- Closes a van's fan housing from below and carries the fan's motor. 100,000 a year.
- Datum: motor axis; z = 0 at the housing's screw bosses, z upward.
- Bosses: radius 95 mm, at -93°, 43.5° and 130.5°, 4.8 mm screws. Housing collar: 151/155 mm, ends at z 8.
- Fan wheel turns above z 24.5; leave 2 mm. It is pressed on last, while a pin from below backs the motor's shaft.
- Motor: 69 mm across, underside at z -36.5, with a 30 mm wide bearing boss down to z -47. Two rubber mounts (8.5 mm hole, 2 mm wall with its top at z -38.5) at radius 23, ±90°, with M4 nuts and 12 mm washers below. Three 32 mm wide rubber pads at -90°, 30° and 150° press outward at radius 42.5, z 0 to 18.
- A foam ring of radius 28 seals cooling air under the motor; a 16 mm bore hose brings it from below.
- Plug socket, 23.8 x 29.7 mm, snaps in at -30°, centre z -23, back 40 mm from the axis; 110 N pull. Its two 2.4 mm leads run up beside the motor, with slack to draw the socket 25 mm out.
- Rainwater must drain. -30 to 70 °C. Floor above z -70. No mineral-filled plastics.

One moulding replaces a flange, a bracket and a duct, so I mould it in plain PP with walls of about 2 mm and 0.6° of draft. The mould parts at the flange's lip, and only the socket's window needs a slide.

The housing's collar drops 3 mm into a groove, 3.2 mm wide at its floor, and makes a labyrinth without a gasket. The three tabs step down to the bosses. Each is a 2.8 mm plate with a skirt that deepens from 5 to 11 mm toward the flange, where the bending is greatest.

Three pockets for the pads each have a 4 mm drain, 10.5 mm below the window's sill. Two raised bosses carry the mounts, with 14 mm wells for the nuts. A ring wall under the foam leads the air from a 17 mm spigot, whose 17.4 mm bead holds the hose. The top edge stays 3 mm under the wheel. Unbroken, the drip bead would hold rain 2.5 mm deep on the deck, and the lip 4.2 mm deep in the groove. So bead and lip each have three 6 mm wide gaps, at 0°, 180° and -60°, clear of the tabs and the plug, cut down to the deck and to the groove's floor. Plain PP is brittle at -30 °C: to be tested.

The part in FreeCAD (millimetres):

```python
"""Flange cup. Heights count from the feet of its fins, 60.5 mm below the housing's screw bosses."""

import FreeCAD as App
import Part
from FreeCAD import Vector
from math import cos, radians, sin, sqrt, tan

DRAFT, THIN_DRAFT, BLEND = 0.6, 0.5, 0.6
WALL, CUP_Z, CUP_R, CUP_CORNER = 2, 10, 38.5, 3.5
DECK_Z, DECK_R, GROOVE_Z, LEAN = 77.5, 74.5, 67.3, 0.3
LIP_Z, LIP_IN, FLANGE_R = 71.5, 78, 81.2
BEAD_R, BEAD_W, BEAD_Z, COLLAR_Z = 68.8, 1.6, 80, 82
EYE_D, EYE_AT = 3.6, (6.5, -45.3)
POCKETS, POCKET_ANGLE, POCKET_R, POCKET_W, POCKET_CORNER = 3, -90, 44.5, 37, 6
TAB_ANGLE, TAB_SPREAD = -93, 136.5  # the uneven pitch keys the flange
TAB_Z, TAB_R, TAB_W, TAB_CORNER, TAB_T = 60.5, 106.5, 24, 10, 2.8
TAB_ROOT, TAB_TIP_H, TAB_ROOT_H, CHEEK_T = 77, 5, 11, 2.6
GUSSET_IN = 30
TAB_HOLE_R, TAB_HOLE_D, TAB_MARK_R, TAB_MARK_DEPTH = 95, 6.3, 86.5, 0.3
PORT_ANGLE, PORT_X, PORT_W, PORT_Z, PORT_H, PORT_CORNER = -30, 52.5, 31, 22.5, 30, 5
FIN_T, FIN_IN, FIN_CORNER, FIN_FLARE = 2.9, 22, 7.5, 17
FINS = ((-164, FIN_IN, 48.5), (-136, FIN_IN, 46.5), (74, 33, 47), (100, 33, 47))  # angle, heel, toe
PORT_FIN_SPREAD, PORT_FIN_TOE = 16, 48
HOSE_D, HOSE_BORE, HOSE_AT = 17, 13, (-17.5, 10)  # push-on spigot for a cooling hose of 16 mm bore
HOSE_TIP_D, HOSE_BEAD_D, HOSE_BEAD_Z = 15.4, 17.4, 3
DUCT_R = 28  # a ring wall with a foam seal leads the cooling air into the can
BACKING_D = 5.2  # lets a pin back the shaft while the wheel is pressed on, and drains the room inside the ring wall
DRAIN_D, DRAIN_R = 4, 37.5  # one in each pocket drains the room outside it
GAP_W, GAP_ANGLES = 6, (0, 180, -60)  # through the bead they drain the deck, through the lip the groove
STUD_R = 23
WELL_D = 14
MOUNT_HOLE = 8.5
MOUNT_GAP = 2
CAN_Z = 24
BED_Z = CAN_Z - MOUNT_GAP
SOCKET_X, SOCKET_PLAY = 40, 0.3
SOCKET_W = 23.8
SOCKET_STOP = 3
POCKET_TURNS = [POCKET_ANGLE + i * 360 / POCKETS for i in range(POCKETS)]
TAB_TURNS = [TAB_ANGLE + side * TAB_SPREAD for side in (0, 1, -1)]
STUD_SEATS = [(0, STUD_R), (0, -STUD_R)]


def turned(part, angle):
    return part.rotated(Vector(0, 0, 0), Vector(0, 0, 1), angle)


def at(x, y, angle, z=0):
    """A point of the plan, turned about the axis."""
    a = radians(angle)
    return Vector(x * cos(a) - y * sin(a), x * sin(a) + y * cos(a), z)


def nearest(shapes, point):
    """The face or edge whose centre lies nearest to a point."""
    return min(shapes, key=lambda shape: shape.CenterOfMass.distanceToPoint(point))


def arc(centre, start, end):
    """The shorter arc about a centre."""
    radius = start.distanceToPoint(centre)
    way = ((start + end) * 0.5 - centre).normalize()
    return Part.Arc(start, centre + way * radius, end).toShape()


def rounded(corners):
    """A closed outline from its corners, each a point and the radius that rounds it."""
    points = [point for point, radius in corners]
    bends = []
    for before, (point, radius), after in zip(points[-1:] + points[:-1], corners, points[1:] + points[:1]):
        back, ahead = (before - point).normalize(), (after - point).normalize()
        half = back.getAngle(ahead) / 2
        reach = radius / tan(half)
        centre = point + (back + ahead).normalize() * (radius / sin(half))
        bends.append((centre, point + back * reach, point + ahead * reach))
    edges = []
    for (centre, start, end), (_, following, _) in zip(bends, bends[1:] + bends[:1]):
        if start.distanceToPoint(end) > 1e-6:
            edges.append(arc(centre, start, end))
        if end.distanceToPoint(following) > 1e-6:
            edges.append(Part.LineSegment(end, following).toShape())
    return Part.Wire(edges)


def profile(corners):
    """A face in the XZ plane; each corner is x, z and, where it is rounded, a radius."""
    return Part.Face(rounded([(Vector(x, 0, z), radius[0] if radius else 0) for x, z, *radius in corners]))


def ring(corners):
    """A profile revolved about the axis."""
    return profile(corners).revolve(Vector(0, 0, 0), Vector(0, 0, 1), 360)


def slab(corners, half):
    """A profile extruded to both sides."""
    return profile(corners).translated(Vector(0, -half, 0)).extrude(Vector(0, 2 * half, 0))


def tongue(x0, x1, half, corner, z):
    """A rectangle along x with rounded outer corners."""
    return rounded([
        (Vector(x0, -half, z), 0),
        (Vector(x1, -half, z), corner),
        (Vector(x1, half, z), corner),
        (Vector(x0, half, z), 0),
    ])


def block(x0, x1, half, start, end, corner=0):
    """A block along x that narrows with draft from the start height to the end height."""
    inset = abs(end - start) * tan(radians(DRAFT))
    return Part.makeLoft([
        tongue(x0, x1, half, corner, start),
        tongue(x0 + inset, x1 - inset, half - inset, max(corner - inset, 0), end),
    ], True, True)


def plug(x, y, radius, start, end):
    """A round pin that narrows with draft from the start height up to the end height."""
    height = end - start
    return Part.makeCone(radius, radius - height * tan(radians(DRAFT)), height, Vector(x, y, start))


def seams(body, part):
    """Joins a part to the body and picks the edges along which their faces meet."""
    old = Part.makeCompound(body.Edges + part.Edges)
    joined = body.fuse(part).removeSplitter()
    edges = []
    for edge in joined.Edges:
        middle = edge.valueAt((edge.FirstParameter + edge.LastParameter) / 2)
        if Part.Vertex(middle).distToShape(old)[0] > 1e-4:
            edges.append(edge)
    return joined, edges


def cup_outline(inset, z):
    """The outline of the cup and its pockets; its arcs keep their centres at any inset."""
    side = POCKET_W / 2 - inset
    corner_y, root_y = POCKET_W / 2 - POCKET_CORNER, POCKET_W / 2 + WALL
    corner_x = sqrt((POCKET_R - POCKET_CORNER) ** 2 - corner_y ** 2)
    root_x = sqrt((CUP_R + WALL) ** 2 - root_y ** 2)
    tip = (POCKET_R - inset) / (POCKET_R - POCKET_CORNER)
    foot = (CUP_R - inset) / (CUP_R + WALL)
    axis = Vector(0, 0, z)
    start = at(root_x, -side, POCKET_ANGLE, z)
    edges = []
    for angle in POCKET_TURNS:
        following = angle + 360 / POCKETS
        for end, centre in (
            (at(corner_x, -side, angle, z), None),
            (at(corner_x * tip, -corner_y * tip, angle, z), at(corner_x, -corner_y, angle, z)),
            (at(corner_x * tip, corner_y * tip, angle, z), axis),
            (at(corner_x, side, angle, z), at(corner_x, corner_y, angle, z)),
            (at(root_x, side, angle, z), None),
            (at(root_x * foot, root_y * foot, angle, z), at(root_x, root_y, angle, z)),
            (at(root_x * foot, -root_y * foot, following, z), axis),
            (at(root_x, -side, following, z), at(root_x, -root_y, following, z)),
        ):
            if centre is None:
                edges.append(Part.LineSegment(start, end).toShape())
            else:
                edges.append(arc(centre, start, end))
            start = end
    return Part.Wire(edges)


def cup_body(inset):
    """The cup with its three support pockets: outside, or a wall further in."""
    floor = CUP_Z + inset
    shrink = (COLLAR_Z - floor) * tan(radians(DRAFT))
    body = Part.makeLoft([cup_outline(inset, COLLAR_Z), cup_outline(inset + shrink, floor)], True, True)
    bottom = min(body.Faces, key=lambda face: face.CenterOfMass.z)
    return body.makeFillet(CUP_CORNER - inset, bottom.Edges)


def cup_room():
    # The hollow of the cup, with the leads' chute, the socket's stops, two bosses and the ring wall
    half, stop = PORT_W / 2 - WALL, SOCKET_X - (COLLAR_Z - PORT_Z) * tan(radians(DRAFT))
    room = cup_body(WALL)
    for x0, x1, y, floor in (
        (CUP_R / 2, SOCKET_X - WALL, half, CUP_Z + WALL),
        (stop, PORT_X - WALL, half, PORT_Z),
        (CUP_R / 2, SOCKET_X + WALL, half - SOCKET_STOP, PORT_Z),
    ):
        room = room.fuse(turned(block(x0, x1, y, COLLAR_Z, floor), PORT_ANGLE)).removeSplitter()
    for x, y in STUD_SEATS:
        room = room.cut(plug(x, y, WELL_D / 2 + WALL, CUP_Z, BED_Z))
    top = WALL / 2 - (BED_Z - CUP_Z) * tan(radians(DRAFT))
    duct = ring([(DUCT_R - WALL / 2, CUP_Z), (DUCT_R + WALL / 2, CUP_Z), (DUCT_R + top, BED_Z), (DUCT_R - top, BED_Z)])
    return room.cut(duct)


def port_window(length):
    """The socket's opening, from inside the connector tower out along x."""
    width = SOCKET_W + SOCKET_PLAY
    return Part.makeBox(length, width, PORT_H, Vector(PORT_X - 2 * WALL, -width / 2, PORT_Z))


def tab_block(floor):
    return block(GUSSET_IN, TAB_R, TAB_W / 2, DECK_Z - WALL, floor, TAB_CORNER)


def screw_tab():
    """A stepped-down plate with a skirt that deepens toward the flange."""
    low, half, step = TAB_Z - TAB_ROOT_H, TAB_W / 2 - CHEEK_T, DECK_R - WALL / 2
    above = ring([(step, DECK_Z), (step, GROOVE_Z), (FLANGE_R, GROOVE_Z), (FLANGE_R + LEAN, TAB_Z), (2 * TAB_R, TAB_Z),
                  (2 * TAB_R, DECK_Z)])
    tab = tab_block(low).cut(turned(above, 180))
    plate = nearest(tab.Faces, Vector(TAB_HOLE_R, 0, TAB_Z))
    tab = tab.makeFillet(WALL / 2, [edge for edge in plate.Edges if edge.CenterOfMass.x > FLANGE_R + 1])
    tab = tab.makeFillet(WALL / 2, [nearest(tab.Edges, Vector(FLANGE_R, 0, TAB_Z))])
    # Cored from below; its cheeks run on under the deck to the cup as gussets
    core = block(0, TAB_R - WALL, half, low, TAB_Z - TAB_T, TAB_CORNER - WALL)
    slope = slab([(TAB_ROOT, low), (TAB_R, low), (TAB_R, TAB_Z - TAB_TIP_H)], TAB_W)
    tab = tab.cut(core).cut(block(0, FLANGE_R - TAB_T, half, low, low + GROOVE_Z)).cut(slope)
    # Screw hole and ejector pad
    hole = Part.makeCylinder(TAB_HOLE_D / 2, 2 * TAB_ROOT_H, Vector(TAB_HOLE_R, 0, low))
    mark = Part.makeCylinder(TAB_HOLE_D / 2, TAB_MARK_DEPTH, Vector(TAB_MARK_R, 0, TAB_Z - TAB_MARK_DEPTH))
    return tab.cut(hole).cut(mark).removeSplitter()


def outer_edges(plate, top):
    """The edges of a fin's or the tower's two sides that stand clear of the cup."""
    sides = sorted(plate.Faces, key=lambda face: face.Area)[-2:]
    return [
        edge for side in sides for edge in side.Edges
        if edge.CenterOfMass.x > FIN_IN and edge.CenterOfMass.z < top - WALL
    ]


def fin(heel, toe, flare, top):
    foot = FIN_T / 2 - DECK_Z * tan(radians(THIN_DRAFT))
    wedge = Part.Face(Part.makePolygon([
        Vector(0, -foot, 0), Vector(0, foot, 0), Vector(0, FIN_T / 2, DECK_Z), Vector(0, -FIN_T / 2, DECK_Z),
        Vector(0, -foot, 0),
    ])).extrude(Vector(DECK_R, 0, 0))
    plate = slab([(heel, 0), (toe, 0, FIN_CORNER), (toe + top * tan(radians(flare)), top), (heel - top / 4, top)], FIN_T)
    plate = plate.common(wedge)
    return plate.makeFillet(BLEND, outer_edges(plate, top))


def hose_spigot():
    # A lead-in cone and a bead that the hose closes behind
    neck = HOSE_D / 2 - CUP_Z / 2 * tan(radians(DRAFT))
    return ring([(0, 0), (HOSE_TIP_D / 2, 0), (HOSE_BEAD_D / 2, HOSE_BEAD_Z - BLEND), (HOSE_BEAD_D / 2, HOSE_BEAD_Z),
                 (neck, HOSE_BEAD_Z + BLEND), (HOSE_D / 2, CUP_Z), (0, CUP_Z)])


under, low = DECK_Z - WALL, GROOVE_Z - WALL

tower = block(CUP_R / 2, PORT_X, PORT_W / 2, COLLAR_Z, CUP_Z)
tower = tower.makeFillet(PORT_CORNER, [nearest(tower.Edges, Vector(PORT_X, 0, CUP_Z))])
tower = tower.makeFillet(2 * BLEND, outer_edges(tower, COLLAR_Z))
tower = tower.cut(block(SOCKET_X - BLEND, 2 * PORT_X, PORT_W / 2 - WALL - BLEND, 0, PORT_Z - WALL))

cup, edges = seams(cup_body(0), turned(tower, PORT_ANGLE))
cup = cup.makeFillet(CUP_CORNER, sorted(edges, key=lambda edge: edge.Length)[-2:])

# Deck, step, groove for the scroll's collar, lip, and the drip bead
deck = [
    (FLANGE_R, GROOVE_Z),
    (FLANGE_R - 2 * LEAN, LIP_Z, WALL / 2),
    (LIP_IN + LEAN, LIP_Z, WALL / 2),
    (LIP_IN, GROOVE_Z, BLEND),
    (DECK_R + LEAN, GROOVE_Z, BLEND),
    (DECK_R, DECK_Z, WALL / 2),
    (0, DECK_Z),
    (0, under),
    (DECK_R - WALL, under, WALL / 2),
    (DECK_R - WALL + LEAN, low, BLEND),
    (FLANGE_R, low, WALL),
]
bead_lean = tan(radians(2))
bead_top = BEAD_W / 2 - (BEAD_Z - DECK_Z) * bead_lean
bead = [
    (BEAD_R - BEAD_W / 2, DECK_Z),
    (BEAD_R + BEAD_W, DECK_Z),
    (BEAD_R + BEAD_W, DECK_Z + BLEND),
    (BEAD_R + BEAD_W / 2 - BLEND * bead_lean, DECK_Z + BLEND),
    (BEAD_R + bead_top, BEAD_Z, BLEND),
    (BEAD_R - bead_top, BEAD_Z, BLEND),
]
for corners in (deck, bead):
    cup = cup.fuse(ring(corners)).removeSplitter()

for angle, heel, toe in FINS:
    cup, edges = seams(cup, turned(fin(heel, toe, FIN_FLARE, under), angle))
    cup = cup.makeFillet(BLEND, edges)
tab = screw_tab()
for angle in TAB_TURNS:
    cup = cup.fuse(turned(tab, angle)).removeSplitter()
port_fin = fin(FIN_IN, PORT_FIN_TOE, DRAFT, PORT_Z - WALL)
for spread in (PORT_FIN_SPREAD, -PORT_FIN_SPREAD):
    cup = cup.fuse(turned(port_fin, PORT_ANGLE + spread)).removeSplitter()
cup = cup.fuse(hose_spigot().translated(Vector(*HOSE_AT, 0)))
eye_seat = Vector(*EYE_AT, DECK_Z)
eye = Part.makeCylinder(EYE_D, BEAD_Z - DECK_Z, eye_seat).cut(Part.makeCylinder(EYE_D / 2, BEAD_Z - DECK_Z, eye_seat))
cup = cup.fuse(eye).removeSplitter()

hose_bore = plug(*HOSE_AT, HOSE_BORE / 2, 0, CUP_Z + WALL)
cup = cup.cut(cup_room()).cut(hose_bore).cut(turned(port_window(2 * WALL), PORT_ANGLE))

# Wells for the motor's mounts, and the drains
for x, y in STUD_SEATS:
    cup = cup.cut(plug(x, y, WELL_D / 2, CUP_Z, BED_Z - WALL))
    cup = cup.cut(Part.makeCylinder(MOUNT_HOLE / 2, COLLAR_Z, Vector(x, y, 0)))
for angle in POCKET_TURNS:
    cup = cup.cut(Part.makeCylinder(DRAIN_D / 2, 4 * WALL, at(DRAIN_R, 0, angle, CUP_Z - 2 * WALL)))
backing_hole = Part.makeCylinder(BACKING_D / 2, COLLAR_Z)
cup = cup.cut(backing_hole)

# Rain gaps in the drip bead and the lip
for x0, x1, top, floor in (
    (BEAD_R - BEAD_W, BEAD_R + 2 * BEAD_W, BEAD_Z, DECK_Z),
    (LIP_IN - WALL, FLANGE_R + WALL, LIP_Z, GROOVE_Z),
):
    gap = block(x0, x1, GAP_W / 2, top + WALL, floor)
    for angle in GAP_ANGLES:
        cup = cup.cut(turned(gap, angle))

result = cup.removeSplitter()
Part.show(result)
```
